- This is the main post of one wing of a home gym. It carries a backrest, a seat frame and, on axles through it, three cable pulleys.
- Datum: centre of its foot, on a flat plate. Distances are given as toward the rear / up, in mm.
- Top: a plate square to a line leaning back 7 degrees, centred at 150 / 1,731.
- Backrest: 600 mm long, leaning 7 degrees, on the front face. It pushes back with up to 740 N at height 1,031.
- Seat frame: two M10 bolts from front to rear, at heights 365 and 475.
- Leg cable: 5 mm, entering the front at height 166. It passes under a 90 mm pulley at 17 / 206 and leaves upward at the rear. A 16 mm spacer sits on each side of the pulley, and an 8 mm keeper rod 52 mm below its axle.
- Side pulley: 10 mm axle at 17 / 59.
- Ab pulley: M10 axle at 91 / 1,170, with an 8 mm keeper rod at 107 / 1,222.
- 20,000 a year, indoors.

One bent tube can be both post and backrest support. I use 50 x 70 x 2 mm S235, with the 70 mm side resisting the push on the backrest. 740 N acting 556 mm above the upper seat bolt gives 411 Nm, or about 55 MPa across the bolt holes.

The 7 degree bend starts above the seat bolts, at a 210 mm radius, three times the tube's depth. Both ends stay straight for the bending clamp.

A 90 mm pulley cannot fit inside a 70 mm tube. Its axle sits 17 mm toward the rear, so the rim comes out through one 100 x 27 mm slot there. The front wall needs only a 25 mm hole, level with the cable.

This pulley's 16.5 mm axle holes let its spacers in from the sides. The tube is bent first and then drilled and slotted, so the holes keep their places. Powder coat follows welding.

CAD program (FreeCAD, mm):

```python
"""Fly upright: x runs toward the front, z up, and the foot's centre is at (548, 0, 56)."""

import FreeCAD as App
import Part
from FreeCAD import Vector
from math import cos, radians, sin, tan

WALL, CORNER = 2, 4  # wall and corner radius of all box tubes
WIDE = 50
DEEP = 70
HEAVY = 6
PIN = 10
M10 = 11
ROD_HOLE = 8.2
SPACER_HOLE = 16.5
CABLE_HOLE = 25
PITCH_R = 40
KEEP = 52  # from the leg cable pulley's axle to the keeper rod that holds the cable in
INSET = 17
SLOT, SLOT_W, SLOT_R = 100, 27, 10

JOINT = 55
FOOT_Z = WIDE + HEAVY
UPRIGHT_X, KNEE_Z, LEAN, RISE, BEND_R = 548, 565, 7, 1272, 210


def leaning(x, z):
    """The (x, z) place of a point given in the leaning frame at the knee."""
    a = radians(LEAN)
    return UPRIGHT_X + x * cos(a) - z * sin(a), KNEE_Z + x * sin(a) + z * cos(a)


PULLEY_X = UPRIGHT_X - INSET
FLY_Z, SIDE_Z = 262, 115
AB_X, AB_Z = -10, RISE - 605  # in the leaning frame
AB_PULLEY = leaning(AB_X, AB_Z)
AB_KEEPER = leaning(AB_X + 55 * sin(radians(-10)), AB_Z + 55 * cos(radians(-10)))
SEAT_Z = 476

BEND = BEND_R * tan(radians(LEAN / 2))  # from the knee to either end of the bend
foot, bend_start, bend_middle, bend_end, top = [
    Vector(x, 0, z)
    for x, z in (
        (UPRIGHT_X, FOOT_Z),
        (UPRIGHT_X, KNEE_Z - BEND),
        (
            UPRIGHT_X - BEND_R * (1 - cos(radians(LEAN / 2))),
            KNEE_Z - BEND + BEND_R * sin(radians(LEAN / 2)),
        ),
        leaning(0, BEND),
        leaning(0, RISE - DEEP / 2 - HEAVY),
    )
]
UPRIGHT_PATH = Part.Wire(
    [
        Part.LineSegment(foot, bend_start).toShape(),
        Part.Arc(bend_start, bend_middle, bend_end).toShape(),
        Part.LineSegment(bend_end, top).toShape(),
    ]
)


def bar(deep, wide, corner):
    """A solid bar with rounded corners along the upright's path."""
    x, y = deep / 2 - corner, wide / 2 - corner
    core = Part.makePolygon(
        [
            foot + Vector(-x, -y, 0),
            foot + Vector(x, -y, 0),
            foot + Vector(x, y, 0),
            foot + Vector(-x, y, 0),
            foot + Vector(-x, -y, 0),
        ]
    )
    profile = Part.Face(core).makeOffset2D(corner).Faces[0].OuterWire
    return UPRIGHT_PATH.makePipeShell([profile], True, False)


def cross_drill(d, *places):
    return [
        Part.makeCylinder(d / 2, 2 * DEEP, Vector(x, -DEEP, z), Vector(0, 1, 0))
        for x, z in places
    ]


tube = bar(DEEP, WIDE, CORNER).cut(
    bar(DEEP - 2 * WALL, WIDE - 2 * WALL, CORNER - WALL)
)

bolts = [
    Part.makeCylinder(
        M10 / 2, 2 * DEEP, Vector(UPRIGHT_X - DEEP, 0, SEAT_Z + z), Vector(1, 0, 0)
    )
    for z in (-JOINT, JOINT)
]
cable_hole = Part.makeCylinder(
    CABLE_HOLE / 2,
    10,
    Vector(UPRIGHT_X + DEEP / 2 - 5, 0, FLY_Z - PITCH_R),
    Vector(1, 0, 0),
)
slot = Part.makeBox(
    2 * (WALL + 1),
    SLOT_W,
    SLOT,
    Vector(UPRIGHT_X - DEEP / 2 - WALL - 1, -SLOT_W / 2, FLY_Z - SLOT / 2),
)
slot = slot.makeFillet(
    SLOT_R,
    [e for e in slot.Edges if abs(e.Vertexes[0].X - e.Vertexes[1].X) > 0.001],
)

result = tube.cut(
    bolts
    + cross_drill(SPACER_HOLE, (PULLEY_X, FLY_Z))
    + cross_drill(ROD_HOLE, (PULLEY_X, FLY_Z - KEEP), AB_KEEPER)
    + [cable_hole, slot]
    + cross_drill(PIN + 0.2, (PULLEY_X, SIDE_Z))
    + cross_drill(M10, AB_PULLEY)
).removeSplitter()
Part.show(result)
```
